- Fixed post for the lower hook of a spring that pulls a breaker cradle's safety shutters down. Each side plate has one.
- Side plate: 3 mm steel. The post is at y = 292 from the plate's front edge and z = 200 from its lower edge.
- Spring: 7 mm outside, 0.7 mm wire, 4.5 N at most. Its upper hook moves 27 mm up and down in a plane 8 mm from the plate's inner face, and the spring should hang in that plane.
- Behind the post, a steel bar slides up and down with its front at y = 297.8. It comes within 2 mm of the plate.
- Towards the cradle's middle, the shutters end 17 mm from the plate.
- Yearly need: 8,000.

The spring must hook on 8 mm from the plate, in line with its moving end; otherwise it would pull the shutters sideways. The post therefore has a neck centred there, 2 mm wide and 4.5 mm in diameter. The 6 mm lands on either side keep the hook in place.

The pull is small: 4.5 N acting 6 mm from the collar bends the 6 mm stem with 27 N mm, about 1.3 MPa. What limits the stem is the bar sliding behind it, which it clears by 2.8 mm.

The post is turned from free-cutting steel and zinc plated, as all its features are round and cut in one chucking. This leaded steel is poor to weld, so the foot is pressed into an 8 mm hole, with 0.04 mm oversize over 2.6 mm of the plate's 3 mm; the other 0.4 mm is the foot's lead-in chamfer. A 10 mm collar stops it on the inner face and so sets the neck's distance. The free end is 12 mm from the plate, 5 mm short of the shutters.

The part in OpenSCAD (millimetres):

```openscad
// Shutter anchor. Here z runs along the post: 0 is the side plate's inner face, and the free end points to the cradle's middle.

$fn = 96;

TIGHT = 0.04;
WIDTH = 426;
SIDE_T = 3;
INSIDE = WIDTH / 2 - SIDE_T;
SHUTTER_SPRING_X = 202;

// A round piece along z from start; each step is a diameter and the z at which it ends.
module turned(start, steps, lead = 0.4) {
    n = len(steps);
    first = steps[0][0] / 2;
    last = steps[n - 1][0] / 2;
    z = steps[n - 1][1];

    rotate_extrude()
        polygon([
            [0, start],
            [first - lead, start],
            [first, start + lead],
            for (i = [0 : n - 2]) each [
                [steps[i][0] / 2, steps[i][1]],
                [steps[i + 1][0] / 2, steps[i][1]]
            ],
            [last, z - lead],
            [last - lead, z],
            [0, z]
        ]);
}

hook = INSIDE - SHUTTER_SPRING_X;

turned(-SIDE_T, [
    [8 + TIGHT, 0],
    [10, 2],
    [6, hook - 1],
    [4.5, hook + 1],
    [6, hook + 4]
]);
```
